Air comes forward past a mast into a flat duct and has to be turned to the left outlet by this wall, which meets its opposite hand on the centreline 88 mm in front of the mast's centre. The duct's floor and roof leave 37 mm between them; the floor ends at the outlet, 280 mm from the centreline, and the roof at 220.5. Beyond the roof a chute 80 mm wide, centred 144 mm in front of the mast, comes down and is held by a 4 mm rivet 261 mm out and 24 above mid-height. A leaf guard is bolted to the wall's front with two M6 at 144 and 260 mm out, at mid-height. They pass through 12 mm bushes that stand on the wall, and screw into an 8 mm nut plate welded to its back. The guard may be knocked with 100 N along the rail, 409 mm out and 238 below mid-height. Twenty-five are made a year.

Turning the stream through about 70 degrees in one corner would throw it against the wall. A smooth curve would need a forming tool or many small bends, which 25 pieces a year do not justify. Three folds of about 29, 25 and 16 degrees come near a curve and need only the brake.

The wall is 2.5 mm 5052, 37 mm high, so it fits between floor and roof and can be welded to both. Its last facet runs straight to the outlet and lies 0.1 mm from the chute's side. Past the roof's end an ear rises to 31 mm above mid-height and takes the chute's rivet.

The guard's bolts have 6.6 mm holes. A knock from behind pulls the outer bolt with 100 × 265 / 116 = 228 N. The 238 mm drop adds 24 N m of twist. The bushes bear only 6 mm from the bolts' axes, so the twist pulls each bolt with about 24 / (2 × 0.006) = 2000 N more, and the outer one with 2.2 kN in all. Even a class 50 stainless M6 yields only at 20.1 × 210 = 4200 N. The nut plate spreads the pull over the thin wall, and the welds to floor and roof carry the twist on. The second facet is left whole. No screw, cable or other part passes through it, and a 9 mm hole there would only leak air, through 64 mm².

CAD program (FreeCAD, mm):

```python
"""Left front wall."""

import math

import FreeCAD as App
import Part
from FreeCAD import Vector

CLEAR = {3: 3.4, 4: 4.5, 5: 5.5, 6: 6.6, 8: 9}  # clearance holes
HOPPER_Y = -144
CHUTE_WIDE = 80
EAR_RIVET = (261, 24)
SKIN, SKIN_BEND = 2.5, 2.5  # the sheet's thickness, and the inside radius of its bends
DUCT_HALF = 21
OUTLET_X = 280
EAR_X, EAR_Z = 221, 31
WALL_OFF = CHUTE_WIDE / 2 + 0.1 + SKIN / 2
FRONT_WALL = [(SKIN / 2, -88), (19, -138), (56, -171), (105, HOPPER_Y - WALL_OFF), (OUTLET_X, HOPPER_Y - WALL_OFF)]
GUARD_BOLTS = (144, 260)
Y = Vector(0, 1, 0)


def cross_hole(shape, d, points, way, length):
    """Holes along way, centred on the points."""
    for point in points:
        shape = shape.cut(Part.makeCylinder(d / 2, length, Vector(*point) - way * (length / 2), way))
    return shape


def outline(points, rounds=()):
    """A polygon; rounds gives (index, radius) of its rounded corners."""
    radii = [0] * len(points)
    for k, radius in rounds:
        radii[k] = radius
    corners, arcs = [], []
    for k, (p, radius) in enumerate(zip(points, radii)):
        if not radius:
            corners.append((p, p))
            arcs.append(None)
            continue
        back = (points[k - 1] - p).normalize()
        ahead = (points[(k + 1) % len(points)] - p).normalize()
        half = back.getAngle(ahead) / 2
        reach = radius / math.tan(half)
        start, end = p + back * reach, p + ahead * reach
        middle = p + (back + ahead).normalize() * (radius / math.sin(half) - radius)
        corners.append((start, end))
        arcs.append(Part.Arc(start, middle, end).toShape())
    edges = []
    for k, arc in enumerate(arcs):
        edges.append(Part.LineSegment(corners[k - 1][1], corners[k][0]).toShape())
        if arc:
            edges.append(arc)
    return Part.Face(Part.Wire(edges))


def beside(path, distance):
    """The path moved to its left, with mitred corners."""
    normals = [Vector(a[1] - b[1], b[0] - a[0], 0).normalize() for a, b in zip(path, path[1:])]
    pairs = zip([normals[0], *normals], [*normals, normals[-1]])
    return [Vector(p[0], p[1], 0) + (m + n) * (distance / (1 + m.dot(n))) for p, (m, n) in zip(path, pairs)]


def folded(path, thickness, radius):
    """The section of a sheet that is bent along this middle line."""
    rounds = []
    for k, (a, b, c) in enumerate(zip(path, path[1:], path[2:]), 1):
        to_left = (b[0] - a[0]) * (c[1] - b[1]) > (b[1] - a[1]) * (c[0] - b[0])
        rounds += [(k, radius + thickness * (not to_left)), (-1 - k, radius + thickness * to_left)]
    return outline(beside(path, thickness / 2) + beside(path, -thickness / 2)[::-1], rounds)


def duct_wall(path):
    """A faceted wall between roof and floor, with the ear that the chute is riveted to."""
    y, inner = path[-1][1], DUCT_HALF - SKIN
    section = folded(path, SKIN, SKIN_BEND).translated(Vector(0, 0, -inner))
    wall = section.extrude(Vector(0, 0, 2 * inner))
    ear = [(EAR_X, inner - 1), (OUTLET_X - 4, inner - 1), (OUTLET_X - 4, inner), (OUTLET_X - 13, EAR_Z), (EAR_X, EAR_Z)]
    ear_face = outline([Vector(x, y - SKIN / 2, z) for x, z in ear])
    wall = wall.fuse(ear_face.extrude(Y * SKIN)).removeSplitter()
    return cross_hole(wall, 4.1, [(EAR_RIVET[0], y, EAR_RIVET[1])], Y, 2 * SKIN)


def make_right_front_wall():
    wall = duct_wall(FRONT_WALL)
    return cross_hole(wall, CLEAR[6], [(x, FRONT_WALL[-1][1], 0) for x in GUARD_BOLTS], Y, 2 * SKIN)


result = make_right_front_wall().mirror(Vector(0, 0, 0), Vector(1, 0, 0))
Part.show(result)
```
